Mesh panels screen the loads on a hanging carrier. They stand clear of its painted steel frame, and this part bridges the distance.

- Datum: the frame's face. The panel's near face is 40 mm away.
- The panel's border is square tube, 20 mm wide with 2 mm walls. A panel weighs about 15 kg and rests on four of these parts.
- At some places the part holds bare mesh instead, clamped in a stack 7 mm thick.
- Goods press on the mesh with up to 140 N during hard braking.
- Panels come off for service from the side away from the frame, where only one hand and a driver reach.
- 20 per carrier, 1,200 a year.

With 1,200 pieces a year this should need one saw cut and one threaded hole. Round bar of 20 mm diameter, cut to 40 mm, does that, and its end covers the full width of the panel's tube.

Each piece carries about 37 N some 50 mm from the frame, which bends it to 2 or 3 MPa, so mild steel S235 is ample. It also welds well to the frame.

One end has an M6 thread, 18 mm deep. A 12 mm screw through the 2 mm tube wall engages 10 mm, and a 16 mm screw through the 7 mm mesh stack engages 9 mm; neither reaches the bottom. Because the thread is in the fixed part, no nut has to be held behind the panel. The other end stays solid for welding. The thread is masked during painting.

The model, in OpenSCAD:

```openscad
// Spacer.

$fn = 96;

eps = 0.01;
spacer_d = 20;
spacer_length = 40;
hole_d = 6;
hole_depth = 18;

difference() {
    cylinder(d = spacer_d, h = spacer_length);
    translate([0, 0, spacer_length - hole_depth])
        cylinder(d = hole_d, h = hole_depth + eps);
}
```
